Here is the dry box of a small survey boat. It hangs by its rim in a shelf and is lifted out for the bench. Datum: the shelf's top face, at the box's centre.

The shelf's opening is 235 × 183 mm with 23.5 mm corners. Ten standoffs, 7.1 mm in diameter, rise through the rim at x = -90, 0 and 90 with y = ±101, and at x = ±127 with y = ±45. The lid is 268 × 216 mm and seals on the rim through a sponge gasket. A stone guard lies 124 mm below datum.

Inside go a battery carrier, 192 × 140 mm on the floor, and a 218 × 166 mm tray with 18 mm corners, its underside 45 mm above the floor. Boards and connectors need about 115 mm of height under the lid. Contents weigh under 3 kg. The lower half stands in fresh water. 20 a year.

A box that stands in water should have no seams, so it is vacuum formed in one piece from PETG, on a single raised tool that 20 a year can bear.

It measures 232 × 180 mm under the rim, 1.5 mm clear of the shelf all round. The walls lean in by 3 degrees to release from the tool. That still leaves about 1.5 mm beside the tray at its height. Corners of 22 mm and a 10 mm floor radius keep the sheet from thinning there.

The outside depth is 123 mm with the rim, so the floor as drawn hangs 2.6 mm above the stone guard. But the floor meets a raised tool first and stretches least: it can stay near the sheet's 4 mm, which puts up to 2.5 mm more underneath and leaves only 0.1 mm. The tool must be made 2.5 mm lower than drawn; that still gives 119 mm from floor to rim, where boards and connectors need 115 mm. The design wall is 1.5 mm, from 4 mm sheet to allow for stretch; the thinnest corner must be measured on the first forming.

The flat 268 × 216 mm rim carries the gasket. Its ten 8 mm holes clear the standoffs and are the only holes, all outside the seal.

CAD program (CadQuery, mm):

```python
"""Tub."""

import math
import cadquery as cq

TUB_L = 232
TUB_W = 180
TUB_H = 123
TUB_CORNER = 22
TUB_DRAFT = 3
TUB_FILLET = 10
TUB_WALL = 1.5
FLANGE = 18
FLANGE_HOLE = 8
SCREW_INSET, SCREW_X, SCREW_Y = 7, (-90, 0, 90), (-45, 45)
FLANGE_L, FLANGE_W = TUB_L + 2 * FLANGE, TUB_W + 2 * FLANGE
LID_SCREWS = [(x, s * (FLANGE_W / 2 - SCREW_INSET)) for s in (-1, 1) for x in SCREW_X] + [(s * (FLANGE_L / 2 - SCREW_INSET), y) for s in (-1, 1) for y in SCREW_Y]


def tub_body(inset):
    """What the tub's outside encloses, or with an inset its room; the floor's underside lies at z = 0."""
    top = TUB_H + TUB_WALL
    lean = math.tan(math.radians(TUB_DRAFT)) * (TUB_H - TUB_WALL - inset)
    floor = (
        cq.Sketch()
        .rect(TUB_L - 2 * (lean + inset), TUB_W - 2 * (lean + inset))
        .vertices()
        .fillet(TUB_CORNER - lean - inset)
    )
    return (
        cq.Workplane("XY", origin=(0, 0, inset))
        .placeSketch(floor)
        .extrude(top - inset, taper=-TUB_DRAFT)
        .faces("<Z")
        .edges()
        .fillet(TUB_FILLET - inset)
    )


outside, room = tub_body(0), tub_body(TUB_WALL)
below_rim = cq.Workplane("XY").box(FLANGE_L, FLANGE_W, TUB_H, centered=(True, True, False))
flange = cq.Workplane("XY", origin=(0, 0, TUB_H - TUB_WALL)).box(
    FLANGE_L, FLANGE_W, TUB_WALL, centered=(True, True, False)
)

result = (
    outside.intersect(below_rim)
    .union(flange)
    .cut(room)
    .faces(">Z")
    .workplane(origin=(0, 0, TUB_H))
    .pushPoints(LID_SCREWS)
    .hole(FLANGE_HOLE, TUB_WALL)
)
```
